- Connects a mower's blade disc to the cutter motor's shaft.
- Datum: shaft axis; z from the ground.
- Shaft: 8 mm with a flat 3.5 mm from the axis. Above z = 50 it is 12 mm thick. It ends at z = 34 and is tapped M5 for an end screw with a 12 mm washer.
- Disc: 3 mm thick, z = 33 to 36, with a 14.2 mm centre hole and three 4.5 mm holes on a 14 mm radius. It must come off from below without disturbing the shaft's joint.
- Above: the motor's housing at z = 50, with screw heads down to z = 47.8 from 18 mm radius outward. Round the shaft it has a 23 mm opening, in which the motor's face lies at z = 51.
- Speed 3,000 rpm; torque 0.43 N m, 0.75 at peak. Blades strike twigs and stones.
- Wet grass.
- Yearly need: 20,000.

At 3,000 rpm the disc has to run true, so the pilot, flange and bore are turned in one chucking. Aluminium 6061-T6 is light, cuts fast and stands wet grass.

- The bore is 8.02 mm. The hub's top, z = 50, bears on the shaft's thicker part, and the end screw pulls it there.
- An M4 set screw at z = 46 presses on the flat, and keeps the hub from turning if the end screw's grip should slip.
- The flange is 40 mm across and 6 mm thick, with three M4 threads right through. The disc's screws enter from below, so the disc comes off and the hub stays.
- A 14 mm pilot centres the disc in its 14.2 mm hole.
- The neck is only 20 mm across, and the flange stops at z = 42. Both stay clear of the motor's screw heads.

The model, in CadQuery:

```python
"""Disc hub."""

import cadquery as cq

DISC_Z = 33
DISC_TOP = 36
DISC_SCREWS = 14
HUB_FLANGE, HUB_TOP, SET_SCREW_Z = 42, 50, 46


def hub_profile():
    """(radius, z) from the top down."""
    return [(9.5, HUB_TOP), (10, HUB_TOP - 0.5), (10, HUB_FLANGE), (19.5, HUB_FLANGE), (20, HUB_FLANGE - 0.5), (20, DISC_TOP), (7, DISC_TOP), (7, DISC_Z + 0.5), (6.5, DISC_Z)]


disc_screws = (
    cq.Workplane("XY", origin=(0, 0, DISC_TOP))
    .polarArray(DISC_SCREWS, 60, 360, 3)
    .circle(4 / 2)
    .extrude(HUB_FLANGE - DISC_TOP)
)
set_screw = cq.Workplane("YZ", origin=(0, 0, SET_SCREW_Z)).circle(4 / 2).extrude(11)

hub = (
    cq.Workplane("XZ")
    .polyline([(4.01, HUB_TOP), *hub_profile(), (4.01, DISC_Z)])
    .close()
    .revolve(360, (0, 0), (0, 1))
    .cut(disc_screws)
    .cut(set_screw)
)

result = hub
```
